A hollow sheet-steel ledge runs along the front of a machine, and its left end is open. This piece closes it and also fixes that end to the cabinet's corner post.

Measure from the cabinet's front face and the deck's top. The ledge is 1.2 mm sheet, projects 75 mm, reaches from 0 to 139 mm below the deck's top, and has a 38 mm slope at its upper front edge. The post's flat front lies in the cabinet's front face. The post ends under the 12 mm deck. It has an M5 thread 88 mm below the deck's top and 16 mm in from the ledge's end. A key reaches the screw through a hole in the ledge's front.

People rest parts on the ledge: take 80 N at its front edge, all on this end. It is painted with the ledge. We make 40 a year.

One bent piece can do both jobs: a side plate that fills the ledge's profile, and a flange that lies on the post. It is laser cut from 3 mm DC01 and welded inside the ledge, so its outline is the ledge's own, drawn in by the 1.2 mm sheet.

With 80 N at 75 mm, the flange tips about its lower end, 44 mm below the screw. The screw pulls 80 × 75 / 44 = 136 N, which one M5 holds easily. The thicker sheet keeps the flange from bending at the screw.

The flange is 30 mm wide, which puts the 5.5 mm hole near its middle. It is 116 mm high and stops short of the plate's upper and lower edges, so the bend doesn't run into the corners that are welded to the ledge.

CAD program (FreeCAD, mm):

```python
"""Left ledge end: x = 0 is the middle of the 900 mm ledge, y = 0 the cabinet's front face and z = 0 the deck's top."""

import math
import FreeCAD as App
import Part
from FreeCAD import Vector

UP = Vector(0, 0, 1)
BACK = Vector(0, 1, 0)
CLEAR = {3: 3.4, 4: 4.5, 5: 5.5, 6: 6.6, 8: 9, 10: 11, 16: 17.5}
SKIN = 1.2  # covers and panels; every bend has an inside radius of one thickness
WIDTH = 900
DECK_Z, DECK_T = 730, 12
LEDGE_D, LEDGE_Z0, LEDGE_SLOPE = 75, 591, 38
LEDGE_SCREW_X, LEDGE_SCREW_Z, LEDGE_END_T = 434, 642, 3


def folded(x, side, z, t=SKIN):
    """Section of bent sheet: a short leg along y and a flange along x."""
    def p(across, y):
        return Vector(x - side * across, y, z)

    def bend(r):
        """Middle of the bend's arc of radius r."""
        return p(2 * t - r * math.sqrt(0.5), -2 * t + r * math.sqrt(0.5))

    return Part.Face(Part.Wire([
        Part.LineSegment(p(0, -10), p(0, -2 * t)).toShape(),
        Part.Arc(p(0, -2 * t), bend(2 * t), p(2 * t, 0)).toShape(),
        Part.LineSegment(p(2 * t, 0), p(30, 0)).toShape(),
        Part.LineSegment(p(30, 0), p(30, -t)).toShape(),
        Part.LineSegment(p(30, -t), p(2 * t, -t)).toShape(),
        Part.Arc(p(2 * t, -t), bend(t), p(t, -2 * t)).toShape(),
        Part.LineSegment(p(t, -2 * t), p(t, -10)).toShape(),
        Part.LineSegment(p(t, -10), p(0, -10)).toShape(),
    ]))


def ledge_line(inset):
    """The ledge's section as (y, z below the deck), inset from its outer face."""
    knee = LEDGE_SLOPE + inset * math.tan(math.radians(22.5))
    return [(0, -inset), (knee - LEDGE_D, -inset), (inset - LEDGE_D, -knee), (inset - LEDGE_D, LEDGE_Z0 - DECK_Z + inset), (0, LEDGE_Z0 - DECK_Z + inset)]


side = -1

x, t = side * WIDTH / 2, LEDGE_END_T
line = ledge_line(SKIN)
low = line[-1][1] + 6

corners = [Vector(x, min(y, -2 * t), z) for y, z in line]
plate = Part.Face(Part.makePolygon(corners + corners[:1])).extrude(Vector(-side * t, 0, 0))
plate = plate.makeFillet(1.5, [e for e in plate.Edges if abs(e.Length - t) < 1e-6])

flange = folded(x, side, low, t).extrude(UP * (-low - DECK_T - 4))
end = plate.fuse(flange).removeSplitter()

screw = Vector(side * LEDGE_SCREW_X, -t, LEDGE_SCREW_Z - DECK_Z)
end = end.cut(Part.makeCylinder(CLEAR[5] / 2, t, screw, BACK))

result = end
Part.show(result)
```
